- Supports the free end of a fixed cable tube inside a robot's forearm, which turns round it, and guides the cables out without chafing.
- Datum: the reducer's output face, which the forearm is screwed to.
- Tube: aluminium, 26 mm outside, 23 mm bore, ending 13 mm past the datum.
- Forearm: a 40 mm bore through a 14 mm web, with a recess 46 mm across and 2 mm deep at the datum.
- The forearm turns ±180° at up to 250° a second.
- Four leads of 6 and 7 mm twist as they leave the tube. Plugs of 14.5 mm are drawn through beside them in service.
- No grease. 150 a year.

The bush turns with the forearm and slides on the tube, dry, at no more than 0.06 m/s. Acetal runs on aluminium without grease and turns cleanly from bar.

A flange 45.8 mm across and 1.9 mm thick lies in the forearm's recess and is shut in by the reducer, so it needs no screws. The body fits the 40 mm bore with 0.1 mm of play. The tube's socket is 26.2 mm, and widens at its mouth so that the tube finds its way in.

At 14 mm the bore narrows to 23 mm. This lip covers the tube's cut edge, 1 mm clear of it, and keeps the tube's full opening for the plugs.

The bush is 22 mm long, and its mouth has a 5 mm radius, so the leads bend over a rounded edge that turns with them.

The model, in FreeCAD:

```python
"""Tube bush."""

import math
import FreeCAD as App
import Part
from FreeCAD import Vector


def polar(radius, angle):
    a = math.radians(angle)
    return radius * math.cos(a), radius * math.sin(a)


def turned(profile):
    """A solid of revolution about the z axis, through corners (radius, height)."""
    points = [Vector(r, 0, z) for r, z in profile]
    half = Part.Face(Part.makePolygon(points + points[:1]))
    return half.revolve(Vector(0, 0, 0), Vector(0, 0, 1), 360)


J4_TUBE = 26
J4_TUBE_WALL = 1.5
J4_TUBE_BORE = J4_TUBE - 2 * J4_TUBE_WALL
FORE_WEB = 14
FORE_BORE = 40
BUSH_FLANGE, BUSH_PLATE, BUSH_PLAY, BUSH_L = 46, 2, 0.2, 22  # the bush that carries the front end of the cable tube

BUSH_IN, BUSH_OUT, BUSH_RIM = (J4_TUBE + BUSH_PLAY) / 2, (FORE_BORE - BUSH_PLAY / 2) / 2, (BUSH_FLANGE - BUSH_PLAY) / 2
BELL_MOUTH = [(J4_TUBE_BORE / 2 + 5 + x, BUSH_L - 5 + y) for x, y in (polar(5, a) for a in range(90, 181, 15))]  # its lip covers the tube's end, and turns with the leads
BUSH_PROFILE = [(BUSH_IN + 2, BUSH_PLAY / 2), (BUSH_RIM, BUSH_PLAY / 2), (BUSH_RIM, BUSH_PLATE), (BUSH_OUT, BUSH_PLATE), (BUSH_OUT, BUSH_L - 1), (BUSH_OUT - 1, BUSH_L), *BELL_MOUTH,
                (J4_TUBE_BORE / 2, FORE_WEB), (BUSH_IN, FORE_WEB), (BUSH_IN, 4)]

result = turned(BUSH_PROFILE)
Part.show(result)
```
